This part hangs a frameless motor under the top plate of a powered knee, and closes the motor's inner end. Origin: the knee's axis, at the motor housing's end face; x forward, y up, z toward the motor.
- Housing: 95 mm outside, with an 84.9 mm spigot 2 mm long. Four M2.5 threads on a 90 mm circle, the first 67.5° above forward.
- Windings reach z -1.5, out to 39.8 mm radius. The gearbox begins at z -7.
- A 12.6 mm sleeve turns on the axis; the rotor's air gap is 0.6 mm. Their shaft runs in two bearings, one in the motor's far cover and one in the gearbox, which is fitted later.
- Top plate: underside at y 63; M4 screws at x ±20, z 8.5; 3 mm dowels at x ±20, z -1.5.
- It also carries the motor's driver, facing 42° above forward, centred at z 12, with M2.5 holes 26 mm apart along the axis and 24 across. The driver must shed heat.
- Peak torque 8.3 N m; four a year.

One piece milled from 7075-T6 does all three jobs, and gives the driver's heat a metal path. The plate is 6 mm thick, which leaves 1 mm to the gearbox. An 85 mm recess, 3 mm deep, centres the housing's spigot and clears the windings by 1.5 mm. Between six ribs the floor is thinned to 1.4 mm to save mass.

The middle bore is 13.2 mm. It is no bearing: it leaves the sleeve 0.3 mm all round, half the air gap, so once the far cover's bearing is in, the magnets can't pull the rotor onto the stator while the gearbox is still off. Before that the bore is not enough: it is only 3 mm long, and its 0.6 mm of play lets the shaft tilt about 1 in 5, so the rotor would strike the stator. A fixture must hold the shaft central and square to the mount while the housing is lowered over the rotor, and until the cover is screwed on. It must guide the housing down as well, since the spigot centres it only over the last 2 mm, when the stator is already round the magnets.

Two tabs reach up to the top plate, and are hollowed to clear the housing by 0.6 mm. The front tab runs on downward as a flat saddle, 52.5 mm from the axis. At the driver's screws it is 5.9 mm thick, enough thread for M2.5. The motor's screws are countersunk from behind, since their heads have only that 1 mm.

CAD program (CadQuery, mm):

```python
"""Knee motor mount. The motor's inner end shield. Two tabs hang it from the top plate; the front one runs on as a saddle for the driver.

z = 0 is the mount's back, at the brief's z -6. The knee's own z, in which the tabs' holes and the driver are given, is the brief's less 2.5."""

import math
import cadquery as cq


def polar(radius, angle):
    return radius * math.cos(math.radians(angle)), radius * math.sin(math.radians(angle))


def turned(point, angle):
    c, s = polar(1, angle)
    return point[0] * c - point[1] * s, point[0] * s + point[1] * c


def circle_of(radius, count, first=0):
    return [polar(radius, first + k * 360 / count) for k in range(count)]


def both_sides(x, y):
    return [(-x, y), (x, y)]


PITCH = {2.5: 0.45, 3: 0.5, 4: 0.7, 5: 0.8, 6: 1.0, 8: 1.25}
CLEARANCE = {2.5: 2.9, 3: 3.4, 4: 4.5, 5: 5.5, 6: 6.6, 8: 9}
SUNK_HEAD = 2.24  # ISO 10642: head over thread
LEAD_IN = 0.3
DOWEL_UNDER = 0.01
CARRIER_THICK = 8
GEAR_GAP = 21
GEARBOX_LENGTH = 2 * CARRIER_THICK + GEAR_GAP
LUG_TOP = 63
LUG_HALF = 26.5
SLEEVE_ROOM = 13.2
STATOR_D = 85
BARREL_R = 47.5
MOTOR_BOLT_R = 45
MOUNT_SCREWS = circle_of(MOTOR_BOLT_R, 4, 22.5)
MOUNT_THICK = 6
MOUNT_R = 49
WINDING_POCKET = 3
SHIELD_WEB, SHIELD_POCKET = 1.4, (15, 40, 27)  # between the ribs of an end shield: from, to, half angle
KNEE_MOTOR_TURN = 45  # brings the leads out at the lower front
DRIVER_HOLES = [(x, y) for x in (-13, 13) for y in (-12, 12)]
LOWER_IN = 46.5  # inner faces of the lower side plates
KNEE_MOTOR_AT = -LOWER_IN + GEARBOX_LENGTH + 1 + MOUNT_THICK
TAB_INNER, TAB_LENGTH, TAB_SCREWS, TAB_DOWELS = 14, 28.5, both_sides(20, 6), both_sides(20, -4)  # x, z in the knee
SADDLE_ANGLE, SADDLE_R, KNEE_DRIVER_AT = 42, 52.5, 9.5


def sector(inner, outer, half, radius, height):
    """Part of a ring, about +x."""
    return (
        cq.Workplane("XY")
        .moveTo(*polar(inner, -half))
        .lineTo(*polar(outer, -half))
        .threePointArc((outer, 0), polar(outer, half))
        .lineTo(*polar(inner, half))
        .threePointArc((inner, 0), polar(inner, -half))
        .close()
        .extrude(height)
        .edges("|Z")
        .fillet(radius)
    )


def blind_tool(d, depth, core, drilled, mouth=0):
    """A blind hole down from the origin. core, drilled: radius and full depth of the drill; mouth: the diameter of its chamfer."""
    r, edge = d / 2, max(mouth - d, 0) / 2
    wall = [(r + edge, 0), (r, -edge)] if edge else [(r, 0)]
    floor = [(r, -depth), (core, -depth), (core, -drilled), (0, -drilled - core * math.tan(math.radians(20)))]
    return cq.Workplane("XZ").polyline([(0, 0), *wall, *floor]).close().revolve(360, (0, 0, 0), (0, 1, 0)).val()


def thread(size, depth):
    return blind_tool(size, depth, (size - PITCH[size]) / 2, depth + 3.5 * PITCH[size])


def dowel_seat(d, depth):
    reamed = d - DOWEL_UNDER
    return blind_tool(reamed, depth, reamed / 2 - 0.1, depth + 0.6, d + 2 * LEAD_IN)


def holes(tool, plane, points):
    """One kind of hole at each point of a plane that looks out of the part."""
    return cq.Workplane(plane).pushPoints(points).eachpoint(lambda loc: tool.moved(loc), True)


MOUNT_BACK = KNEE_MOTOR_AT - MOUNT_THICK
TAB_BORE_R = BARREL_R + 0.6


def on_circle(radius, x):
    return x, math.sqrt(radius ** 2 - x ** 2)


saddle_top = (LUG_HALF - 1, (SADDLE_R - (LUG_HALF - 1) * math.cos(math.radians(SADDLE_ANGLE))) / math.sin(math.radians(SADDLE_ANGLE)))
saddle_end = turned((SADDLE_R, -16), SADDLE_ANGLE)
plate_start = turned((math.sqrt(MOUNT_R ** 2 - 16 ** 2), -16), SADDLE_ANGLE)
plate_end = on_circle(MOUNT_R, -LUG_HALF)
tab_start = turned((math.sqrt(TAB_BORE_R ** 2 - 16 ** 2), -16), SADDLE_ANGLE)

plate = (
    cq.Workplane("XY")
    .moveTo(*plate_start)
    .lineTo(*saddle_end)
    .lineTo(*saddle_top)
    .lineTo(LUG_HALF - 1, LUG_TOP)
    .lineTo(-LUG_HALF, LUG_TOP)
    .lineTo(*plate_end)
    .threePointArc((0, -MOUNT_R), plate_start)
    .close()
    .extrude(MOUNT_THICK)
)
for corner, radius in ((plate_start, 4.2), (saddle_top, 4.5), (plate_end, 6)):
    plate = plate.edges(cq.selectors.NearestToPointSelector((*corner, MOUNT_THICK / 2))).fillet(radius)

front_tab = (
    cq.Workplane("XY", origin=(0, 0, MOUNT_THICK))
    .moveTo(*tab_start)
    .lineTo(*saddle_end)
    .lineTo(*saddle_top)
    .lineTo(LUG_HALF - 1, LUG_TOP)
    .lineTo(TAB_INNER, LUG_TOP)
    .lineTo(*on_circle(TAB_BORE_R, TAB_INNER))
    .threePointArc(polar(TAB_BORE_R, SADDLE_ANGLE), tab_start)
    .close()
    .extrude(TAB_LENGTH)
    .edges(cq.selectors.NearestToPointSelector((*saddle_top, MOUNT_THICK + TAB_LENGTH / 2)))
    .fillet(4.5)
)
rear_tab = (
    cq.Workplane("XY", origin=(0, 0, MOUNT_THICK))
    .polyline([(-TAB_INNER, LUG_TOP), (-LUG_HALF, LUG_TOP), (-LUG_HALF, 48), (-21, 48), on_circle(TAB_BORE_R, -TAB_INNER)])
    .close()
    .extrude(TAB_LENGTH)
)
mount = plate.union(front_tab).union(rear_tab)

# Pilot, room for the windings and screws. Once the far cover's bearing is in, its bore keeps the rotor off the stator until the gearbox's bearing is in too.
seat_floor = cq.Workplane("XY", origin=(0, 0, MOUNT_THICK - WINDING_POCKET))
mount = mount.cut(seat_floor.circle(STATOR_D / 2).extrude(WINDING_POCKET))
pocket = sector(*SHIELD_POCKET, 4.2, MOUNT_THICK - SHIELD_WEB).translate((0, 0, SHIELD_WEB))
for angle in range(0, 360, 60):
    mount = mount.cut(pocket.rotate((0, 0, 0), (0, 0, 1), angle))
mount = (
    mount.copyWorkplane(cq.Workplane("XY", origin=(0, 0, MOUNT_THICK - WINDING_POCKET)))
    .pushPoints([(0, 0)])
    .cskHole(SLEEVE_ROOM, SLEEVE_ROOM + 2 * LEAD_IN, 90)
)

# The back looks along -z, so y is reversed there.
back = cq.Plane(origin=(0, 0, 0), xDir=(1, 0, 0), normal=(0, 0, -1))
mount = (
    mount.copyWorkplane(cq.Workplane(back))
    .pushPoints([(x, -y) for x, y in (turned(p, KNEE_MOTOR_TURN) for p in MOUNT_SCREWS)])
    .cskHole(CLEARANCE[2.5], SUNK_HEAD * 2.5, 90)
)

lug_face = cq.Plane(origin=(0, LUG_TOP, -MOUNT_BACK), xDir=(0, 0, 1), normal=(0, 1, 0))
saddle = cq.Plane(
    origin=(*polar(SADDLE_R, SADDLE_ANGLE), KNEE_DRIVER_AT - MOUNT_BACK),
    xDir=(0, 0, 1),
    normal=(*polar(1, SADDLE_ANGLE), 0),
)
mount = mount.cut(holes(thread(4, 9), lug_face, [(z, x) for x, z in TAB_SCREWS]))
mount = mount.cut(holes(dowel_seat(3, 4), lug_face, [(z, x) for x, z in TAB_DOWELS]))
mount = mount.cut(holes(thread(2.5, 8), saddle, DRIVER_HOLES))

result = mount
```
